Design the end piece that connects an air hose to a control unit. Patients and carers plug it in by hand. Measure from the socket's mouth, positive away from the unit.

- Socket bore: 6.4 mm, full size down to -9.4 mm.
- Socket nose: 9.6 mm outside, with a bead 10.7 mm across from -1.1 to -1.6 mm. Behind the bead it falls back to 9.6 mm at 60° to the axis.
- A flange 12.6 mm across begins at -3.7 mm, and the table is 14 mm below the axis.
- Hose: silicone, 3 mm bore, 5.5 mm outside.
- Air from -40 to 110 kPa, without leaks.
- It must click home, stay on under pressure, and come off with a straight pull of less than 30 N.
- 20,000 a year, used indoors.

Air at 110 kPa pushes on the 6.4 mm bore with 32 mm² x 0.11 = 3.5 N, so the catch must hold more than that and yield below 30 N. Two springy hooks do it, each 1 mm thick and 4.2 mm wide. They reach 0.5 mm behind the bead, and their 60° faces let go at an estimated 22 N, to be tested. Springing out by 0.5 mm over about 6 mm strains them by some 2%, which suits acetal.

The nose is 6.2 mm across and 9 mm long. Its groove, 4.1 mm at the root, takes a 4 x 1.5 mm O-ring; the radial gap of 1.15 mm squeezes the ring by 23%.

Outside, a 17 mm grip has three ribs to pull on and ends in a barb with a 4.1 mm crest for the hose. The injection mould parts through the axis, so groove, ribs and hooks all draw freely. Two pins form the 1.7 mm airway.

The part in CadQuery (millimetres):

```python
"""Hose plug. Along z, with its shoulder on z = 0."""

import math
import cadquery as cq

SOCKET_D = 9.6
NOSE_BEAD = 0.55
BEAD_BACK = 1.6
BARB_L, BARB_D, BARB_CREST, BARB_TIP, AIR_D = 5, 3.6, 4.1, 3.5, 1.7
PLUG_D, PLUG_L, GRIP_D, GRIP_L, GRIP_RIBS = 6.2, 9, 8.6, 17, 3  # hose plug, with a ribbed grip behind its hooks
ARM_W, ARM_T, YOKE_Z, YOKE_T, HOOK, HOOK_ANGLE = 4.2, 1, 6.5, 1.5, 0.5, 60  # the two hooks let go at about 22 N; the air pushes it with 4 N
ARM_R = SOCKET_D / 2 + NOSE_BEAD + 0.1
GROOVE = (4.1, 2, 5.5)


def turned(*profile):
    """A solid of revolution about z from (radius, z) corners."""
    return cq.Workplane("XZ").polyline(profile).close().revolve(360, (0, 0, 0), (0, 1, 0))


def mirrored(*right):
    """A symmetric outline from the corners of its right half."""
    return cq.Workplane("XZ").polyline([*right, *[(-x, y) for x, y in right[::-1]]]).close()


def barb(stem=1.5):
    """A hose barb on z = 0, with a stem that reaches back into its body."""
    return turned((0, -stem), (BARB_D / 2, -stem), (BARB_D / 2, BARB_L / 2), (BARB_CREST / 2, BARB_L / 2 + 0.3), (BARB_TIP / 2, BARB_L), (0, BARB_L))


root, width, at = GROOVE
r, waist, pitch = PLUG_D / 2, GRIP_D / 2 - 1, (GRIP_L - YOKE_Z) / GRIP_RIBS
ribs = [(radius, YOKE_Z + k * pitch - back) for k in range(1, GRIP_RIBS + 1) for radius, back in ((waist, 1.6), (GRIP_D / 2, 1.3), (GRIP_D / 2, 0.2), (waist, 0))]
body = turned((0, -PLUG_L), (r - 0.5, -PLUG_L), (r, 0.6 - PLUG_L), (r, -at - width / 2), (root / 2, -at - width / 2), (root / 2, width / 2 - at), (r, width / 2 - at), (r, 0),
              (GRIP_D / 2, 0), (GRIP_D / 2, 1.5), (waist, 2.5), *ribs, (0, GRIP_L))

# a yoke with two springy hooks
tip, catch = ARM_R - 0.1 - HOOK, -BEAD_BACK - 0.05
back = catch - HOOK / math.tan(math.radians(HOOK_ANGLE))
yoke = mirrored((ARM_R - 0.6, YOKE_Z - YOKE_T), (ARM_R, YOKE_Z - YOKE_T - 0.6), (ARM_R, catch + 0.07), (tip, back), (tip, back - 0.4), (ARM_R + 0.1, back - 1.5),
                (ARM_R + ARM_T, back - 1.5), (ARM_R + ARM_T, YOKE_Z - 0.6), (ARM_R + ARM_T - 0.6, YOKE_Z)).extrude(ARM_W / 2, both=True)

airway = cq.Workplane("XY", origin=(0, 0, -PLUG_L)).circle(AIR_D / 2).extrude(PLUG_L + GRIP_L + BARB_L)

result = body.union(yoke).union(barb().translate((0, 0, GRIP_L))).cut(airway)
```
